Two racks on opposite sides turn this shaft, which carries a small rotary table. Heights are in mm above the housing's mounting face.

- Racks: module 0.8, 20° pressure angle, pitch lines 8 from the axis, where the teeth reach from 10.7 to 21.3 high.
- Upper bearing, 25 bore × 7, from 34.5: locates the shaft. Lower bearing, 12 bore × 5, from 2.5: must leave it free lengthwise.
- The table's spigot ends at 38.2. It is held by six M4 screws on an 18 circle and located by a 2.5 dowel at radius 9.5, midway between two screws, and it clamps the upper inner ring. At mid swing the racks, on the +x and −x sides, each have a tooth gap facing the axis, and the dowel stands 135° from +x, anticlockwise from above.
- Housing bore: 22 up to 32 high, then 33.5.
- A hose passes up the middle: 8 clear at least.
- Torque 3.7 N m; 254 N at each rack; 509 N sideways against a stop.
- 40,000 a year, greased once for life.

An 8 mm pitch radius and module 0.8 mean 20 teeth, with a root diameter of 14 mm. A 9 mm bore passes the hose and leaves 2.5 mm of steel under the teeth.

The part is turned from 42CrMo4, hobbed, and induction hardened at the teeth, since the grease is never renewed. Both journals are ground in one holding so that they run true to each other.

A 28 mm flange supports the upper inner ring, and the shaft ends at 38, 0.2 mm below the spigot, so the screws clamp the ring. The lower journal is a sliding fit and its shoulder stays 0.3 mm off the bearing.

The flange limits the hob. A 25 mm hob at full depth reaches √(12.5² − 5.5²) = 11.2 mm beyond the teeth at the flange's rim. I leave 11.5 mm, as a 13.6 mm neck. A hob over 25.9 mm won't fit.

CAD program (build123d, mm):

```python
"""Pinion. As it stands at mid swing, with a tooth in the middle gap of each rack."""

from math import acos, cos, degrees, pi, radians, sin, tan
from build123d import *

LEAD_IN = 0.5
BREAK = 0.3
DRILL_POINT = 140
BODY_SLOT_ANGLE = 135  # the dowel's direction, from +x, at mid swing
M4 = 4
UPPER_BEARING, UPPER_BEARING_Z = (25, 37, 7, 28.8), 34.5  # 6805
LOWER_BEARING = (12, 21, 5, 14.9)
MODULE, TEETH, PRESSURE_ANGLE, BACKLASH = 0.8, 20, 20, 0.04
PITCH_R, TOOTH_PITCH = MODULE * TEETH / 2, pi * MODULE
TIP_R, ROOT_R = PITCH_R + MODULE, PITCH_R - 1.25 * MODULE
PINION_FOOT, PINION_SHOULDER, TEETH_FROM, TEETH_TO, FLANGE_Z, PINION_TOP = 3, 7.8, 9, 21.5, 33, 38
NECK_D, NECK_FILLET, SHOULDER_D = 13.6, 1, 28  # the neck is the hob's run-out
JOURNAL_D, FOOT_D = UPPER_BEARING[0] + 0.01, LOWER_BEARING[0] - 0.01  # m5 in the locating bearing, g6 in the floating one
THROUGH_D = 9
DOWEL_R = 9.5
DOWEL_TIGHT_D = 2.48
MID_SWING = -22.5  # the table's own x axis, from +x, at mid swing; TABLE_SCREW_ANGLE is measured from it
TABLE_SCREW_PCD, TABLE_SCREWS, TABLE_SCREW_ANGLE = 18, 6, 7.5
SIDES = (-1, 1)


def polar(r, angle):
    return r * cos(radians(angle)), r * sin(radians(angle))


def bolt_circle(d, count, start):
    return [polar(d / 2, start + 360 * k / count) for k in range(count)]


PINION_SCREWS = bolt_circle(TABLE_SCREW_PCD, TABLE_SCREWS, TABLE_SCREW_ANGLE + MID_SWING)
PINION_DOWEL = polar(DOWEL_R, BODY_SLOT_ANGLE)


def half_section(points, plane=Plane.XZ):
    """The sketch of a turned shape, from (radius, z) corners."""
    with BuildSketch(plane) as sketch:
        with BuildLine():
            Polyline(*points, close=True)
        make_face()
    return sketch.sketch


def point_length(d):
    return d / 2 / tan(radians(DRILL_POINT / 2))


def hole_shape(steps, mouth=0, pointed=True):
    """What drills and taps take out below z = 0: (diameter, depth) steps, with a chamfer at the mouth."""
    corners, z = [(0, 0)], 0
    if mouth:
        corners, z = [(0, 0), (steps[0][0] / 2 + mouth, 0)], -mouth
    for d, depth in steps:
        corners += [(d / 2, z), (d / 2, -depth)]
        z = -depth
    with BuildPart() as hole:
        revolve(half_section([*corners, (0, z - pointed * point_length(steps[-1][0]))]), Axis.Z)
    return hole.part


def drill(shape, places):
    with Locations(*places):
        add(shape, mode=Mode.SUBTRACT)


def tooth_gap():
    """One involute tooth gap of the pinion, about +x."""
    angle = radians(PRESSURE_ANGLE)
    base = PITCH_R * cos(angle)

    def half_gap(r):
        roll = acos(min(base / r, 1))
        return degrees((TOOTH_PITCH / 4 + BACKLASH / 2) / PITCH_R + tan(roll) - roll - tan(angle) + angle)

    radii = [base + (TIP_R + 0.2 - base) * (k / 6) ** 1.5 for k in range(7)]
    with BuildSketch() as sketch:
        with BuildLine():
            for side in SIDES:
                Line(polar(ROOT_R, side * half_gap(base)), polar(base, side * half_gap(base)))
                Spline(*[polar(r, side * half_gap(r)) for r in radii])
            ThreePointArc(polar(ROOT_R, -half_gap(base)), (ROOT_R, 0), polar(ROOT_R, half_gap(base)))
            Line(*[polar(radii[-1], side * half_gap(radii[-1])) for side in SIDES])
        make_face()
    return sketch.sketch


bore, foot, neck, flange, journal = THROUGH_D / 2, FOOT_D / 2, NECK_D / 2, SHOULDER_D / 2, JOURNAL_D / 2
gap = tooth_gap()
with BuildPart() as pinion:
    revolve(half_section([
        (bore, PINION_FOOT), (foot - LEAD_IN, PINION_FOOT), (foot, PINION_FOOT + LEAD_IN), (foot, PINION_SHOULDER), (neck, PINION_SHOULDER),
        (neck, TEETH_FROM), (TIP_R - LEAD_IN, TEETH_FROM), (TIP_R, TEETH_FROM + LEAD_IN), (TIP_R, TEETH_TO), (neck, TEETH_TO),
        (neck, FLANGE_Z), (flange - BREAK, FLANGE_Z), (flange, FLANGE_Z + BREAK), (flange, UPPER_BEARING_Z), (journal, UPPER_BEARING_Z),
        (journal, PINION_TOP - BREAK), (journal - BREAK, PINION_TOP), (bore, PINION_TOP)]), Axis.Z)
    fillet(pinion.edges().filter_by(GeomType.CIRCLE).filter_by(lambda e: abs(e.radius - neck) < 0.01).sort_by(Axis.Z)[-1], NECK_FILLET)
    with BuildSketch(Plane.XY.offset(TEETH_FROM)), PolarLocations(0, TEETH, 180 / TEETH):
        add(gap)
    extrude(amount=TEETH_TO - TEETH_FROM, mode=Mode.SUBTRACT)
    drill(hole_shape([(M4, PINION_TOP - FLANGE_Z)], BREAK, False), [(*at, PINION_TOP) for at in PINION_SCREWS])
    drill(hole_shape([(DOWEL_TIGHT_D, PINION_TOP - FLANGE_Z)], BREAK, False), [(*PINION_DOWEL, PINION_TOP)])

result = pinion.part
```
